Under a robot's outer arm a rotating nut and its screws stick out round the tool shaft. They need a cover that keeps fingers out. Datum: the arm's lower face is z = 0, shaft axis at the centre; sizes in mm.

- Arm: round face of 69 diameter, four M3 threads on 61 at 45°, 7 deep.
- Inside: nut flange 54 x 4, with screw heads on 48 down to z -7; nut barrel 32.5 down to z -20.5; a buffer of 30 below it, to z -23.5.
- Shaft 16; a 30 mm collar on it rises to the buffer. The head of the collar's clamp screw, at half its height, reaches 15.6 from the axis.
- No opening may pass a 12.5 mm ball.
- Tools may begin at z -31.
- No load but handling; dry indoor air.
- 1,200 a year; it comes off for service with a hex key.

The shape follows what it hides: a cone from the arm's 69 mm face to 60 mm over the flange and its screws, then a narrower cylinder round the barrel, ending at z -29. Its hole is 33 mm. That clears the rising collar by 1.5 mm and the head of its clamp screw by 0.9 mm, and leaves 8.5 mm beside the shaft, too little for the ball.

ABS is moulded, with the cavity and core drawn along the shaft, so every wall has draft. Side walls are 2.2 mm and level ones 1.8, because the rounded inside corners between them would otherwise be thick enough to sink.

Four bosses take the screws between flange and skin. They clear the flange by 0.5 mm. Each screw's head sits in a notch from below with 6.5 mm of plastic above it, so an M3 x 12 enters the arm by 5.5 mm. Each screw hole lies open to the cone for 1.5 mm above the head's seat, so that its outer wall ends in a land that the mould fills.

The part in FreeCAD (millimetres):

```python
"""Nose cover."""

import math
import FreeCAD as App
import Part
from FreeCAD import Vector

CLEAR = {3: 3.4, 4: 4.5, 5: 5.5}
CHIN_R = 34.5
CONE_H, CONE_R, CAP_H, CAP_R, CAP_HOLE = 13.5, 30, 29, 21.3, 33
NOSE_WALL, NOSE_PCD, NOSE_GRIP, NOSE_EDGE_R = 2.2, 61, 6.5, 1.2
NOSE_INSIDE_R, NOSE_ROOT_R, NOSE_FLOOR = 1.1, 0.8, 1.8  # its level walls are thinner, so that the rounded corners don't sink
NOSE_PLAY = 0.5  # between the screw bosses and the spline nut's flange
NOSE_SLOT_H = 1.5  # each screw hole lies open to the cone this far above its seat, so that its outer wall ends in a land that the mould fills
NUT_FLANGE_D = 54
NUT_FLANGE_T = 4


def at_screws(shape):
    """Four copies of a shape that is drawn at the +x side, turned to the screws."""
    return [shape.rotated(Vector(0, 0, 0), Vector(0, 0, 1), 45 + 90 * k) for k in range(4)]


def turned(*outline):
    """A solid of revolution about z from (radius, z) points."""
    points = [Vector(r, 0, z) for r, z in outline]
    face = Part.Face(Part.makePolygon(points + points[:1]))
    return face.revolve(Vector(0, 0, 0), Vector(0, 0, 1), 360)


def rims(shape, *radii):
    """The circular edges that have one of these radii."""
    return [e for e in shape.Edges if isinstance(e.Curve, Part.Circle) and any(abs(e.Curve.Radius - r) < 0.01 for r in radii)]


def slot(r, z):
    """The outline of a slot from the screw's axis outwards."""
    near, far = NOSE_PCD / 2, 2 * CHIN_R - NOSE_PCD / 2
    return Part.Wire([
        Part.LineSegment(Vector(near, -r, z), Vector(far, -r, z)).toShape(),
        Part.Arc(Vector(far, -r, z), Vector(far + r, 0, z), Vector(far, r, z)).toShape(),
        Part.LineSegment(Vector(far, r, z), Vector(near, r, z)).toShape(),
        Part.Arc(Vector(near, r, z), Vector(near - r, 0, z), Vector(near, -r, z)).toShape(),
    ])


def nose_body():
    body = turned((0, 0), (0, -CAP_H), (CAP_R - 0.4, -CAP_H), (CAP_R, -CONE_H), (CONE_R, -CONE_H), (CHIN_R, 0))
    body = body.makeFillet(NOSE_EDGE_R, rims(body, CAP_R - 0.4, CAP_R, CONE_R))
    notch = Part.makeCone(3.4, 3.1, CONE_H - NOSE_GRIP + 1, Vector(NOSE_PCD / 2, 0, -CONE_H - 1))  # notches for the screw heads
    body = body.cut(at_screws(notch)).removeSplitter()
    r = CLEAR[3] / 2
    opening = Part.makeLoft([slot(r, NOSE_SLOT_H - NOSE_GRIP), slot(r + NOSE_SLOT_H * math.tan(math.radians(2)), -NOSE_GRIP)], True, True)
    return body.cut(at_screws(opening)).removeSplitter()


def nose_room():
    wall = NOSE_WALL
    floor, knee, shoulder = CAP_R - 0.4 - wall, CAP_R - wall, CONE_R - wall + 0.5
    room = turned((0, 0), (0, -CAP_H), (CAP_HOLE / 2, -CAP_H), (CAP_HOLE / 2 + 0.1, NOSE_FLOOR - CAP_H), (floor, NOSE_FLOOR - CAP_H),
                  (knee, NOSE_FLOOR - CONE_H), (shoulder, NOSE_FLOOR - CONE_H), (CHIN_R - wall, 0))
    room = room.makeFillet(NOSE_INSIDE_R, rims(room, floor, shoulder))
    room = room.makeFillet(NOSE_EDGE_R + NOSE_FLOOR, rims(room, knee))

    boss = turned((0, 0), (0, -CONE_H), (5.4, -CONE_H), (5.2, wall - NOSE_GRIP), (3.5, wall - NOSE_GRIP), (3.4, 0))
    room = room.cut(at_screws(boss.translated(Vector(NOSE_PCD / 2, 0, 0)))).removeSplitter()
    c = NOSE_PCD / 2 * math.cos(math.radians(45))
    roots = [e for e in room.Edges if e.BoundBox.ZMin < -NOSE_GRIP
             and math.hypot(abs(e.CenterOfMass.x) - c, abs(e.CenterOfMass.y) - c) < 5.4]
    room = room.makeFillet(NOSE_ROOT_R, roots)

    hole_h = NOSE_GRIP - NOSE_SLOT_H
    hole = Part.makeCone(CLEAR[3] / 2, CLEAR[3] / 2 + 0.15, hole_h, Vector(NOSE_PCD / 2, 0, -hole_h))
    room = room.multiFuse(at_screws(hole)).removeSplitter()
    flange_r, flange_h = NUT_FLANGE_D / 2 + NOSE_PLAY, NUT_FLANGE_T + NOSE_PLAY
    flange = Part.makeCone(flange_r, flange_r + 0.1, flange_h, Vector(0, 0, -flange_h))  # room for the spline nut's flange
    return room.fuse(flange).removeSplitter()


cover = nose_body().cut(nose_room()).removeSplitter()

result = cover
Part.show(result)
```
